Inside a microscope stage's coaxial drive, a slender part carries the upper knob's turning down to a rack. Heights start at the plate on which the 3 mm thick brass rack lies. The rack's pitch line is 5.05 mm from the axis, with normal module 0.5 and teeth for a 20° right-hand pinion. A nylon washer, 4.3 mm in the bore, bears from above at 3.9 mm with 25 N. A fixed brass tube with a 4.0 mm bore guides the part from 4.7 to 38.2 mm. A dial with a 4.0 mm bore sits from 38.6 to 43.6 mm, and an M3 set screw in it points at the axis at 41.1 mm. An M3 nut, 4 mm high, draws the dial down, and a cap closes the space at 48.3 mm. The worst torque is 0.8 N·m; 1,000 a year.

Strength in a 4 mm bore decides the material. At 0.8 N·m a 3.96 mm shaft sees 16 × 800/(π × 3.96³) = 66 MPa in shear, and somewhat more at the flat, easy for 42CrMo4, which also suits the small teeth. It is turned, hobbed with 19 teeth and blackened.

The pinion is 3.5 mm high and starts 0.4 mm above the plate, so it overlaps the rack by 2.6 mm. Its top face bears on the nylon washer and keeps the shaft from being drawn upward.

A flat 1.5 mm from the axis gives the set screw a seat and keeps its burr off the bore. The full diameter ends 1 mm below the dial's top, followed by a 2.3 mm relief and the M3 thread. The nut therefore always presses on the dial and never on the shaft's shoulder. The end stands 0.6 mm below the cap.

The model, in CadQuery:

```python
"""Y shaft. It stands on z = 0, the pinion's foot, 0.4 mm above the plate on which the rack lies.
The constants in _Z and _TOP are heights from 6.5 mm below that plate's top face."""

from math import acos, cos, hypot, pi, radians, sin, tan
import cadquery as cq

MODULE, TEETH, HELIX, PRESSURE, BACKLASH = 0.5, 19, 20, 20, 0.03
PITCH_R = MODULE * TEETH / cos(radians(HELIX)) / 2
TIP_R, ROOT_R = PITCH_R + MODULE, PITCH_R - 1.25 * MODULE
FLANK = tan(radians(PRESSURE)) / cos(radians(HELIX))  # slope of a flank, square to the axis
RACK_PITCH = 2 * pi * PITCH_R / TEETH
LEAD = 2 * pi * PITCH_R / tan(radians(HELIX))
X_POCKET_Z = 19.6
SHAFT_D = 4
PLAY = 0.04
PINION_H, Y_PINION_Z = 3.5, 6.9
WASHER = (6.4, 12, 1)
SHIM = (6.06, 12, 0.5)
WAVE_H = 0.6
SLEEVE_Z = X_POCKET_Z + WASHER[2]
SLEEVE_H = 15.3
FRICTION_H = 2.5
STACK_H = WASHER[2] + SHIM[2] + WAVE_H
LOWER_DISC_Z = SLEEVE_Z + SLEEVE_H + STACK_H
UPPER_DISC_Z = LOWER_DISC_Z + 2 * FRICTION_H  # its top face
HUB_Z, HUB_T, SHAFT_FLAT = UPPER_DISC_Z + STACK_H, 5, 1.5
NUT_Z = HUB_Z + HUB_T
NUT_H = 4
SHAFT_TOP = NUT_Z + NUT_H + 0.1
RELIEF_D, RELIEF_W = 2.3, 1
JOURNAL_TOP = NUT_Z - RELIEF_W


def turned(profile):
    """A profile of (radius, height), revolved about z."""
    return cq.Workplane("XZ").polyline(profile).close().revolve(360, (0, 0), (0, 1))


def pinion():
    """Involute teeth; at z = 0 one points along +x."""
    base_r = PITCH_R / hypot(1, FLANK)
    radii = [base_r + (TIP_R - base_r) * (i / 4) ** 2 for i in range(5)]

    def unrolled(r):
        return tan(acos(base_r / r)) - acos(base_r / r)

    def point(r, side, tooth):
        half = (RACK_PITCH - 2 * BACKLASH) / 4 / PITCH_R + unrolled(PITCH_R) - unrolled(max(r, base_r))
        angle = side * half + tooth * 2 * pi / TEETH
        return r * cos(angle), r * sin(angle)

    teeth = cq.Workplane("XY").moveTo(*point(ROOT_R, -1, 0))
    for n in range(TEETH):
        teeth = (
            teeth.lineTo(*point(base_r, -1, n))
            .spline([point(r, -1, n) for r in radii])
            .threePointArc(point(TIP_R, 0, n), point(TIP_R, 1, n))
            .spline([point(r, 1, n) for r in reversed(radii)])
            .lineTo(*point(ROOT_R, 1, n))
            .threePointArc(point(ROOT_R, 0, n + 0.5), point(ROOT_R, -1, n + 1))
        )
    return teeth.close().twistExtrude(PINION_H, 360 * PINION_H / LEAD)


r, neck, top = (SHAFT_D - PLAY) / 2, JOURNAL_TOP - Y_PINION_Z, SHAFT_TOP - Y_PINION_Z
shaft = turned([(0, PINION_H), (r, PINION_H), (r, neck - 0.2), (r - 0.2, neck), (RELIEF_D / 2, neck), (RELIEF_D / 2, neck + RELIEF_W),
                (1.5, neck + RELIEF_W), (1.5, top - 0.3), (1.2, top), (0, top)])  # M3
# the flat for the dial's set screw
flat = (
    cq.Workplane("XY", origin=(SHAFT_FLAT, 0, HUB_Z - Y_PINION_Z))
    .box(SHAFT_D, SHAFT_D, JOURNAL_TOP - HUB_Z, centered=(False, True, False))
)

result = shaft.cut(flat).union(pinion())
```
